This wall closes either side of an indoor transformer case; heights are from the floor, lengths from the wall's middle and depths inboard from the foot's outer face, against which it is held by three M6 screws 58 mm up, at 0 and 200 mm either way. Front and rear panels bear on it 257 mm either way, with M6 screws 14.5 mm inboard at 115, 461 and 807 mm; above 829 mm their edges lie 37.5 mm inboard and slope back to 23.5 mm behind that plane, and a 12.5 mm ball must not get past. The cover's underside is at 953.5 mm and its M6 screws at 930 mm, 180 mm either way, an M8 bolt 840 mm up and 27 mm forward steadies the core through rubber, and conduit needs 44 and 63 mm openings low down, between bridge legs 150 mm either way; make 2,000 a year.

One wall must fit both sides, join three other panels and stay closed until conduit is fitted. It is 1.5 mm DC01, turret punched, folded and powder coated.

Flanges 38 mm wide at front and rear stiffen the free edges and give the neighbouring panels a face to screw to. They carry six M6 clinch nuts and the wall two more for the cover, since the inside can't be reached once the case is shut.

Where the front and rear panels step back, a plain flange would leave a 22 mm gap. From 822 mm up, its edge is therefore folded inwards as a 16 mm lip, which cuts the gap to 10.6 mm. A short slit under each lip lets it fold without tearing the flange.

The two knockouts are centred 170 mm up, 15 and 100 mm from the middle, so both open between the bridge legs. The core bolt has a hole on each side of the middle, because the wall is turned round for the opposite side.

The model, in CadQuery:

```python
"""Side panel, drawn in place on the right of the case.

x is from the case's middle, with the foot's outer face at 287.5; y is from the wall's middle, negative to the front; z is from the floor.
"""

from math import cos, radians, sin
import cadquery as cq

BOTH = (-1, 1)
M6_CLEAR = 6.6
M8_CLEAR = 9
SHEET = 1.5
WIDTH, DEPTH, HEIGHT = 578, 514, 955
COVER_SCREWS = [(-180, 930), (180, 930)]  # y, z; they draw the cover's lips and the walls' free top edges together
SIDE_BOTTOM, SIDE_FLANGE = 43, 38
GUARD_Z, GUARD_L, GUARD_LEAN, RELIEF_L = 822, 16, 25, 12  # lips that keep a 12.5 ball out of the ends of the vent recesses
SIDE_SCREWS = [(-200, 58), (0, 58), (200, 58)]  # y, z
KNOCKOUTS = [(-15, 170, 44), (-100, 170, 63)]  # y, z, d for conduit of trade sizes 1-1/4 and 2
KNOCKOUT_H, CLINCH_HOLE = 1.2, 8.7
PANEL_BOTTOM = 59
PANEL_SCREW_X, PANEL_SCREW_Z = 273, (115, 461, 807)
SLIT_W = 2
FOOT_L = 506
BRIDGE_TOP = 317
PAD_T = 10
CORE_Z = 567
BRACKET_Y = -50
BRACKET_SLOT_Y = 23
BRACKET_SLOT_Z = (23, 50)
WALL_X = WIDTH / 2 - SHEET
CLAMP_BOTTOM = BRIDGE_TOP + PAD_T
CLAMP_TOP = 2 * CORE_Z - CLAMP_BOTTOM
BRACKET_Z = CLAMP_TOP + PAD_T
WALL_BOLT_Y, WALL_BOLT_Z = BRACKET_Y + BRACKET_SLOT_Y, BRACKET_Z + BRACKET_SLOT_Z[0]


def bent(middle_line, thickness, radius=None):
    """The section of a bent sheet, its middle line turning left at every bend."""
    radius = radius or thickness
    points = [cq.Vector(*p) for p in middle_line]
    runs = [(b - a).normalized() for a, b in zip(points, points[1:])]
    normals = [cq.Vector(-run.y, run.x) for run in runs]
    mitres = [
        (m + n) * (thickness / 2 / (1 + m.dot(n)))
        for m, n in zip(normals[:1] + normals, normals + normals[-1:])
    ]
    inner = [p + m for p, m in zip(points, mitres)]
    outer = [p - m for p, m in zip(points, mitres)]
    outline = cq.Wire.assembleEdges(
        [
            *cq.Wire.makePolygon(outer).fillet(radius + thickness).Edges(),
            cq.Edge.makeLine(outer[-1], inner[-1]),
            *cq.Wire.makePolygon(inner).fillet(radius).Edges(),
            cq.Edge.makeLine(inner[0], outer[0]),
        ]
    )
    return cq.Sketch().face(outline)


RELIEFS = [(WIDTH / 2 - SIDE_FLANGE, s * DEPTH / 2, GUARD_Z - SLIT_W / 2) for s in BOTH]

x, y, edge = (WIDTH - SHEET) / 2, (DEPTH - SHEET) / 2, WIDTH / 2 - SIDE_FLANGE
channel = [(edge, -y), (x, -y), (x, y), (edge, y)]
guard_x, guard_y = edge + GUARD_L * sin(radians(GUARD_LEAN)), y - GUARD_L * cos(radians(GUARD_LEAN))

side = (
    cq.Workplane("XY", origin=(0, 0, PANEL_BOTTOM))
    .placeSketch(bent(channel, SHEET))
    .extrude(GUARD_Z - PANEL_BOTTOM)
)
side = side.union(
    cq.Workplane("XY", origin=(0, 0, GUARD_Z))
    .placeSketch(bent([(guard_x, -guard_y), *channel, (guard_x, guard_y)], SHEET))
    .extrude(HEIGHT - 2 * SHEET - GUARD_Z)
)
for at in RELIEFS:
    side = side.cut(cq.Workplane("XZ", origin=at).slot2D(RELIEF_L, SLIT_W).extrude(SHEET, both=True))

# skirt over the foot
side = side.union(
    cq.Workplane("XY", origin=(x, 0, SIDE_BOTTOM))
    .box(SHEET, FOOT_L, PANEL_BOTTOM - SIDE_BOTTOM, centered=(True, True, False))
)

# clinch nuts in both flanges
side = side.cut(
    cq.Workplane("XZ")
    .pushPoints([(PANEL_SCREW_X, z) for z in PANEL_SCREW_Z])
    .circle(CLINCH_HOLE / 2)
    .extrude(DEPTH, both=True)
)

wall_holes = [
    (COVER_SCREWS, CLINCH_HOLE),
    (SIDE_SCREWS, M6_CLEAR),
    ([(s * WALL_BOLT_Y, WALL_BOLT_Z) for s in BOTH], M8_CLEAR),  # for either hand
]
for places, d in wall_holes:
    side = side.cut(
        cq.Workplane("YZ", origin=(x, 0, 0)).pushPoints(places).circle(d / 2).extrude(SHEET, both=True)
    )

for *at, d in KNOCKOUTS:  # sheared through but for two tabs; drawn shut
    side = side.union(cq.Workplane("YZ", origin=(WALL_X, *at)).circle(d / 2).extrude(-KNOCKOUT_H))
    side = side.cut(cq.Workplane("YZ", origin=(WIDTH / 2, *at)).circle(d / 2).extrude(-KNOCKOUT_H))

result = side
```
